A small servo motor in a robot's forearm drives a 42-tooth spur gear of module 0.8, whose axis is 23.6 mm from the motor's. We need the driving gear, 500 a year. Distances count from the motor's face. Its shaft is 28 mm long, 18 mm across up to a shoulder at 4 mm and 14 mm from there on, with a 5 mm key that stands 2 mm proud between 5 and 17 mm. The mating teeth lie between 47 and 59 mm. A ball bearing of 6 mm bore waits at 70 to 76 mm to steady the far end. Up to 61 mm everything must turn inside a 31 mm bore. The torque reaches 3.6 N m at starts and stops, and the speed 4,500 rpm, in grease.

The centre distance leaves 17 teeth, 15.2 mm over the tips, too small to bore for a 14 mm shaft. So the gear becomes a short shaft of its own: a 23 mm hub over the motor's shaft, a neck, the teeth, and a 5.99 mm journal that floats in the bearing. With the teeth at 53 mm and the bearing at 73, the bearing takes about 53 / 73, or three quarters, of the tooth load.

That load is 3.6 / 0.0068 = 530 N. On teeth 12 mm wide it bends the root with about 180 MPa, which suits case-hardened 16MnCr5.

The neck is 11.4 mm thick, just under the tooth root, and 16 mm long, so the hob can run out. The hub is slotted right through for the key, which needs no broach in a blind bore, and an M4 set screw behind the key holds it endwise. After hardening, bore and journal are ground.

CAD program (FreeCAD, mm):

```python
"""Motor gear 5."""

import math
import FreeCAD as App
import Part
from FreeCAD import Vector


def polar(r, angle, z=0):
    return Vector(r * math.cos(math.radians(angle)), r * math.sin(math.radians(angle)), z)


STICKOUT, KEY_WIDTH = 28, 5  # motor shaft; key to DIN 6885
GEAR_END = 0.5  # the bore's floor lies this far past the shaft's end, so that the hub seats on the shaft's shoulder
BACKLASH = 0.1
module, teeth, start, end = 0.8, 17, 47, 59
CASE_X = (670, 744)
FRAME_X = (740, 814)
GEAR_BEARING = (6, 17, 6, 1.4)
MOTOR_HUB, MOTOR_GEAR_WEB, JOURNAL_Z = (23, 31), STICKOUT + GEAR_END, FRAME_X[0] - CASE_X[0]
JOURNAL, JOURNAL_SHOULDER = (GEAR_BEARING[0] - 0.01, JOURNAL_Z - 0.5, JOURNAL_Z + GEAR_BEARING[2]), 8.5  # diameter, from, to; it floats in its bearing

hub, pin, shoulder = MOTOR_HUB[0] / 2, JOURNAL[0] / 2, JOURNAL_SHOULDER / 2
tip = module * (teeth / 2 + 1)
neck = min(8, module * (teeth / 2 - 1.25) - 0.1)
fillet = 0.8


def turned_blank():
    lower = [(7.5, 4), (hub - 0.5, 4), (hub, 4.5), (hub, MOTOR_HUB[1]), (neck, MOTOR_HUB[1]), (neck, start),
             (tip, start), (tip, end), (shoulder + fillet, end)]
    upper = [(shoulder, end + fillet), (shoulder, JOURNAL[1]), (pin, JOURNAL[1]), (pin, JOURNAL[2] - 0.6),
             (pin - 0.6, JOURNAL[2]), (0, JOURNAL[2]), (0, MOTOR_GEAR_WEB), (7, MOTOR_GEAR_WEB), (7, 4.5), (7.5, 4)]
    lower = [Vector(x, 0, z) for x, z in lower]
    upper = [Vector(x, 0, z) for x, z in upper]
    reach = fillet * (1 - math.sqrt(0.5))
    arc = Part.Arc(lower[-1], Vector(shoulder + reach, 0, end + reach), upper[0]).toShape()
    profile = Part.Wire([*Part.makePolygon(lower).Edges, arc, *Part.makePolygon(upper).Edges])
    return Part.Face(profile).revolve(Vector(0, 0, 0), Vector(0, 0, 1), 360)


def tooth_gaps():
    """All that the hob takes from the rim: 20 degree involutes, a tooth on +x."""
    m, pitch = module, module * teeth / 2
    base, root, tip = pitch * math.cos(math.radians(20)), pitch - 1.25 * m, pitch + m + 0.2

    def involute(r):
        a = math.acos(min(base / r, 1))
        return math.tan(a) - a

    def half(r):
        return math.degrees(math.pi / (2 * teeth) + BACKLASH * m / (4 * pitch) + involute(r) - involute(pitch))

    foot = max(base, root + 0.35 * m)
    flanks = [[polar(r, s * half(r), start) for r in (foot, (foot + tip) / 2, tip)] for s in (-1, 1)]
    floor = [polar(root, s * half(foot) * 0.65, start) for s in (-1, 1)]
    gap = Part.Face(Part.Wire([
        Part.Arc(*flanks[0]).toShape(),
        Part.LineSegment(flanks[0][2], flanks[1][2]).toShape(),
        Part.Arc(*reversed(flanks[1])).toShape(),
        *Part.makePolygon([flanks[1][0], floor[1], floor[0], flanks[0][0]]).Edges,
    ]))
    cutter = gap.extrude(Vector(0, 0, end - start))
    return [cutter.rotated(Vector(0, 0, 0), Vector(0, 0, 1), (k + 0.5) * 360 / teeth) for k in range(teeth)]


def key_slot():
    r, bottom, top = KEY_WIDTH / 2, -4, 18
    sides = Part.makePolygon([Vector(0, -r, top - r), Vector(0, -r, bottom), Vector(0, r, bottom), Vector(0, r, top - r)])
    arc = Part.Arc(Vector(0, r, top - r), Vector(0, 0, top), Vector(0, -r, top - r)).toShape()
    return Part.Face(Part.Wire([*sides.Edges, arc])).extrude(Vector(MOTOR_HUB[0], 0, 0))


# M4 set screw, tapped through the hub's wall
MOTOR_GEAR_TAP = Part.makeCylinder(4 / 2, 5, Vector(hub, 0, 23), Vector(-1, 0, 0))

result = turned_blank().cut([*tooth_gaps(), key_slot(), MOTOR_GEAR_TAP]).removeSplitter()
Part.show(result)
```
